- Fixed middle of a boat's spray boom; a folding wing hinges at each end. 40 a year.
- Datum: the boat's centreline and the bar's own axis.
- Rests on two arms at ±196 mm, with a vertical M6 bolt through each.
- A nozzle clamp at ±358 mm has a vertical M5 bolt.
- Each hinge has two cheeks, fore and aft, with inner faces 28.6 mm apart and 1.6 mm washers inside. They are held by 12.7 mm steel sleeves running fore-and-aft at ±428 and ±452 mm.
- The wing's pivot is at ±440 mm, 27.5 mm above the axis. The wing is 25.4 mm deep and, when open, must rest on the bar, drooping 3°.
- Worst load: 50 N down on a wing, 1,059 mm from the centreline.

The cheeks and washers leave 25.4 mm between them, which a 1 inch square tube fills. I take 6061-T6 with 3.2 mm wall. Bending is greatest at the arms: 50 N × 0.863 m = 43 N m, or about 30 MPa with the bolt hole taken out.

The length does a job of its own. With the pivot 27.5 mm up, a bar end 40 mm further outboard stops the wing at exactly 3° of droop, so the bar is 960 mm long and needs no separate stop. Leaning on the wing presses this end down with about 775 N, and the cheek sleeves hold the pivot against 725 N of lift.

The 12.8 mm sleeve holes go through the side walls at mid-height, where bending stress is least. Vertical holes of 6.6 mm take the arms' bolts and 5.5 mm those of the clamps. I drill no spare holes at ±390 mm for another nozzle spacing: a clamp there, 36 mm wide, would run over 3 mm into the hinge's cheeks.

The part in FreeCAD (millimetres):

```python
"""Centre bar."""

import FreeCAD as App
import Part
from FreeCAD import Vector

SIDES = (-1, 1)
TUBE = 25.4
HALF = TUBE / 2
FRAME_WALL = 3.2
M6_CLEAR = 6.6
M5_CLEAR = 5.5
RAIL_Y = 196
BAR_L = 960
HINGE_Y = 440
CHEEK_BOLT_Y = 12
SLEEVE_HOLE = 12.8
INNER_NOZZLE_Y = 358

start, end = -BAR_L / 2, BAR_L / 2
holes = [(y * at, d, way) for y in SIDES for at, d, way in (
    (RAIL_Y, M6_CLEAR, "Z"), (INNER_NOZZLE_Y, M5_CLEAR, "Z"), (HINGE_Y - CHEEK_BOLT_Y, SLEEVE_HOLE, "Y"), (HINGE_Y + CHEEK_BOLT_Y, SLEEVE_HOLE, "Y"))]

piece = Part.makeBox(end - start, TUBE, TUBE, Vector(start, -HALF, -HALF))
bore = TUBE - 2 * FRAME_WALL
piece = piece.cut(Part.makeBox(end - start + 2 * TUBE, bore, bore, Vector(start - TUBE, -bore / 2, -bore / 2)))

for x, d, way in holes:
    direction = {"Y": Vector(0, 1, 0), "Z": Vector(0, 0, 1)}[way]
    piece = piece.cut(Part.makeCylinder(d / 2, 2 * TUBE, Vector(x, 0, 0) - direction * TUBE, direction))

result = piece
Part.show(result)
```
